This housing holds a 60 W frameless motor, one shaft bearing and the gearbox on top of it. It hangs in the open under a vehicle.

From its foot, going up:
- End shield: a 46.01 mm plug enters 3 mm; four M3 screws on a 53 mm circle, at 0°.
- Stator: 46 × 24, at 13 to 37, to be bonded. Coil ends, 41 mm across, at 8 to 42.
- Bearing 608, 22 × 7, at 45 to 52. It slides in with the shaft, from below.
- Gearbox: sits on the top face at 57.3, with a 59 mm bore round it whose rim comes down to 53.5. Four M3 tie screws on 54 mm, at 45°.
- A thrust plate, 44 × 16 × 0.5, is glued on the top face.

The 8 mm shaft passes through the top. Keep within 65 mm diameter. The motor's heat must get out, and the rotor must run true in its stator. 600 a year.

Heat and a true air gap lead the design. Aluminium 6061 carries the heat from a bonded stator through an 8 mm wall to the air, and turning gives both seats in one chucking, so bearing and stator share an axis.

The bore steps down from the foot, as everything enters from there. It is 46.05 mm for the stator, with 0.05 mm for glue. Above the stator it narrows to 43 mm across, which stops the stator and leaves 1 mm round the coils. The bearing seat is 22.02 mm: the outer ring slides in with the shaft and is set in retaining compound. A 16 mm opening lets the shaft through and backs the bearing.

Outside it is 62 mm. A 58.96 mm spigot centres the gearbox. Its shoulder sits at 53.3, 0.2 mm below the gearbox's rim, so that only the wide top face bears. The M3 threads are blind, 8.5 mm deep on top and 9 mm in the foot, and the two sets are turned 45° apart.

CAD program (CadQuery, mm):

```python
"""Motor housing."""

from math import radians, tan

import cadquery as cq

PILOT = 0.04  # play of a pilot or a plain journal, off the shaft
BONDED_SEAT = 0.02  # play of an outer ring that slides in with its shaft and is set in retaining compound (H7)
SEAM_RELIEF = 0.2  # the gearbox's shoulders stand back so far, so that only the wide faces round the tie screws bear
BOND = 0.05  # glue gap
MOUTH = 0.3  # chamfer of tapped and reamed holes
DRILL_POINT = 140
PITCH = {3: 0.5}  # ISO 261
EDGE = 0.3  # lead-in chamfer on every outer corner
B608 = (8, 22, 7)
MOTOR_D = 62
SPIGOT_D = 59
Z_HOUSING = 43
Z_LOWER_RING = 96.5
S_PLAY = 0.2
Z_PLANETS = 101
THRUST_PLATE = (44, 16, 0.5)
Z_HOUSING_TOP = Z_PLANETS - S_PLAY - THRUST_PLATE[2]
TIE_SCREWS_D = 54
CAP_SCREWS_D = 53
STEERING_MOTOR = (46, 26, 12, 24)  # stator outside and bore, rotor bore, stack
Z_STATOR = 56
Z_MOTOR_ROOM = 88
Z_STATOR_TOP = Z_STATOR + STEERING_MOTOR[3]

# radii and heights, with z = 0 at the housing's foot
length = Z_HOUSING_TOP - Z_HOUSING
shoulder = Z_LOWER_RING - SEAM_RELIEF - Z_HOUSING
stator_top = Z_STATOR_TOP - Z_HOUSING
bearing_foot = Z_MOTOR_ROOM - Z_HOUSING
bearing_top = bearing_foot + B608[2]
motor_r = MOTOR_D / 2
spigot_r = (SPIGOT_D - PILOT) / 2
stator_r = (STEERING_MOTOR[0] + BOND) / 2
room_r = (STEERING_MOTOR[0] - 3) / 2
bearing_r = (B608[1] + BONDED_SEAT) / 2
bore_r = THRUST_PLATE[1] / 2


def tapped_hole(d, depth):
    """One blind tapped hole, from its face at z = 0: chamfer, barrel and drill point. A negative depth goes down."""
    r, deep, way = d / 2, abs(depth), depth / abs(depth)
    drill_r = (d - PITCH[d]) / 2
    drill_deep = deep + 1.6 * PITCH[d]
    points = [
        (0, 0),
        (r + MOUTH, 0),
        (r, MOUTH),
        (r, deep),
        (drill_r, deep),
        (drill_r, drill_deep),
        (0, drill_deep + drill_r / tan(radians(DRILL_POINT / 2))),
    ]
    return (
        cq.Workplane("XZ")
        .polyline([(x, way * z) for x, z in points])
        .close()
        .revolve(360, (0, 0, 0), (0, 1, 0))
        .val()
    )


def ring_of_holes(hole, circle_d, face, first=0):
    return (
        cq.Workplane("XY", origin=(0, 0, face))
        .polarArray(circle_d / 2, first, 360, 4)
        .eachpoint(lambda loc: hole.moved(loc), True)
    )


housing = (
    cq.Workplane("XZ")
    .polyline([
        # outside
        (motor_r - EDGE, 0),
        (motor_r, EDGE),
        (motor_r, shoulder - EDGE),
        (motor_r - EDGE, shoulder),
        (spigot_r, shoulder),
        (spigot_r, length - EDGE),
        (spigot_r - EDGE, length),
        # bore
        (bore_r + EDGE, length),
        (bore_r, length - EDGE),
        (bore_r, bearing_top + EDGE),
        (bore_r + EDGE, bearing_top),
        (bearing_r, bearing_top),
        (bearing_r, bearing_foot + EDGE),
        (bearing_r + EDGE, bearing_foot),
        (room_r, bearing_foot),
        (room_r, stator_top + EDGE),
        (room_r + EDGE, stator_top),
        (stator_r, stator_top),
        (stator_r, EDGE),
        (stator_r + EDGE, 0),
    ])
    .close()
    .revolve(360, (0, 0, 0), (0, 1, 0))
)

result = (
    housing
    .cut(ring_of_holes(tapped_hole(3, -8.5), TIE_SCREWS_D, length, 45))
    .cut(ring_of_holes(tapped_hole(3, 9), CAP_SCREWS_D, 0))
)
```
